The furnace's hot body is bolted fast at one end. At the other it must slide on two flat steel saddles, yet stay held down. I need the piece that lets an M6 bolt be fully tightened into each saddle without clamping the body.

Take the saddle's face as datum. The body's two sheets lie on it, and their inner surface is 2.5 mm up at the bolt, curving upward across the body at a radius of 208.5 mm. Both sheets have a slot 21 mm long and 13 mm wide, centred on the bolt when cold. The body grows 2.2 mm along the slot; allow 4 mm each way. A 14 mm conical spring washer lies under the bolt's head.

An upright wall of the body stands 20.8 mm from the bolt, with a 3 mm inside corner, and moves toward it as the body warms. Expect 110 to 150 °C, dry. We build in 120 of these yearly.

The bolt has to clamp something solid that is taller than the sheets. That is a flanged bush: its shank stands on the saddle through the slots and takes the bolt's whole force.

The shank is 12 mm across, which leaves 4.5 mm of travel each way along the slot and 0.5 mm at each side. It is 3.5 mm tall. The curved sheet is 2.8 mm up at the flange's edge, so the flange stays 0.7 mm clear and the body can slide.

The flange is 22 mm across and laps the slot by 4.5 mm on each side, so the body cannot lift off. With the body moved by the full 4.5 mm, the flange still clears the wall's corner by 2.3 mm. It is 2 mm thick, and the bore is 6.6 mm for the M6 bolt.

I turn it from C360 brass, which machines freely and does not seize against stainless sheet that rubs along it.

The part in OpenSCAD (millimetres):

```openscad
// Slide bush. It stands on a saddle, through the slots of the body's two sheets, so that the tightened bolt leaves them free to slide.

$fn = 96;

SLIDE_D = 12;  // the bolt clamps this shank to the saddle; the flange stays 0.7 over the sheets
SLIDE_L = 3.5;
RIM_WASHER = 22;  // across the flange, the size of an M6 washer ISO 7094
RIM_WASHER_T = 2;
EDGE = 0.5;  // chamfer of the flange's two edges
CLEAR_M6 = 6.6;
eps = 0.01;

module body() {
    r = RIM_WASHER / 2;
    top = SLIDE_L + RIM_WASHER_T;
    rotate_extrude()
        polygon([
            [0, 0],
            [SLIDE_D / 2, 0],
            [SLIDE_D / 2, SLIDE_L],
            [r - EDGE, SLIDE_L],
            [r, SLIDE_L + EDGE],
            [r, top - EDGE],
            [r - EDGE, top],
            [0, top]
        ]);
}

difference() {
    body();
    translate([0, 0, -eps])
        cylinder(d = CLEAR_M6, h = SLIDE_L + RIM_WASHER_T + 2 * eps);
}
```
